- Upper frame of a robot's 18-sided drum: it holds the tops of the side panels and is the seat for a sealed lid.
- All positions are from the drum's axis and the tops of the posts.
- Six posts, 12.7 across, at radius 158 every 60 degrees, each in line with a corner of the drum. M5 screws come down through the lid and this part into them.
- Lid: squeezes a 1.5 foam gasket to 1 on this part's upper face, all the way round, and rests on a 10 mm washer at each screw. About 10 kg of body stands on it.
- Panels: inner faces 175.7 out; two M2.5 screws each, 26.5 either side of the panel's middle and 4.8 above the posts' tops.
- Two battery packs whose corners reach 160 out must stay free from above. Each lies midway between two posts, with its ends 14 from their axes.
- Wheels draw out beneath, 4.5 below the posts' tops. Their fixed covers stand 3 above the posts' tops out to 163, and 0.5 below them from there on.
- Greenhouse damp; 20 a year.

It is a flat frame with threads in its rim, so it is laser cut from 9.53 mm aluminium 5052, then drilled and tapped in a jig. A plate with a flat underside keeps the 4.5 mm over the wheels and the 0.5 mm over their covers.

The outside has 18 flats, so each panel lies on a true face. The panel screws enter at mid-thickness, with 3.5 mm of metal above and below the M2.5 thread.

The bore is 328 mm, which leaves the batteries' corners 4 mm inside it, and the wheels' covers 1 mm. The band is then 11.7 mm wide at the flats: enough for a hole about 8 mm deep with its drill point, and an unbroken seat for the gasket. The posts stand too far in for that band, so six round lugs of 9 mm radius reach in to them, 5 mm clear of the batteries' ends. They carry the lid's washers straight over the posts, and the body's weight does not bend the ring.

The part in CadQuery (millimetres):

```python
"""Top ring. z = 0 is the ground under the wheels; the posts' tops lie at z = 131.5."""

import math
import cadquery as cq

PLATE = 4.76
RING_T = 9.53
PITCH = {2.5: 0.45, 3: 0.5, 4: 0.7, 5: 0.8, 6: 1}
CLEAR = {2.5: 2.9, 3: 3.4, 4: 4.5, 5: 5.5, 6: 6.6}


def polar(r, angle):
    return r * math.cos(math.radians(angle)), r * math.sin(math.radians(angle))


WHEEL_R = 63.5
BLOCK = 56
FACETS = 18
APOTHEM = 175.7
PANEL_H = 125
PANEL_EDGE = 10.5
PANEL_HOLE_X = 26.5
FLOOR_TOP = WHEEL_R - BLOCK / 2
SPACER_L = 96
SPACERS = [polar(158, a) for a in range(0, 360, 60)]
RING_Z, RING_BORE, LUG_R = FLOOR_TOP + SPACER_L, 328, 9
RING_TOP = RING_Z + RING_T
GASKET_GAP = 1
TOP_Z = RING_TOP + GASKET_GAP
DRUM_TOP = TOP_Z + PLATE
PANEL_TAPS_TOP = [
    cq.Location((0, 0, 0), (0, 0, 1), k * 360 / FACETS)
    * cq.Location((x, -APOTHEM, DRUM_TOP - PANEL_EDGE), (1, 0, 0), 90)
    for k in range(FACETS)
    for x in (PANEL_HOLE_X, -PANEL_HOLE_X)
]
PANEL_THREAD = 6


def drilled_depth(d, depth):
    return depth + 3 * PITCH[d]


def tapped(d, depth):
    """A blind tapped hole below z = 0."""
    core, deep = (d - PITCH[d]) / 2, drilled_depth(d, depth)
    return (
        cq.Workplane("XZ")
        .polyline([(0, 0), (0, -deep - 0.6 * core), (core, -deep), (core, -depth), (d / 2, -depth), (d / 2, 0)])
        .close()
        .revolve(360, (0, 0, 0), (0, 1, 0))
    )


def ring_blank():
    plane = cq.Workplane("XY", origin=(0, 0, RING_Z))
    lugs = plane.pushPoints(SPACERS).circle(LUG_R).extrude(RING_T)
    return (
        cq.Workplane("XY", origin=(0, 0, RING_Z))
        .polygon(FACETS, 2 * APOTHEM / math.cos(math.pi / FACETS))
        .circle(RING_BORE / 2)
        .extrude(RING_T)
        .union(lugs)
    )


part = (
    ring_blank()
    .faces(">Z")
    .workplane(origin=(0, 0, RING_TOP))
    .pushPoints(SPACERS)
    .hole(CLEAR[5])
)

tap = tapped(2.5, PANEL_THREAD).val()
for place in PANEL_TAPS_TOP:
    part = part.cut(cq.Workplane(obj=tap.moved(place)))

result = part
```
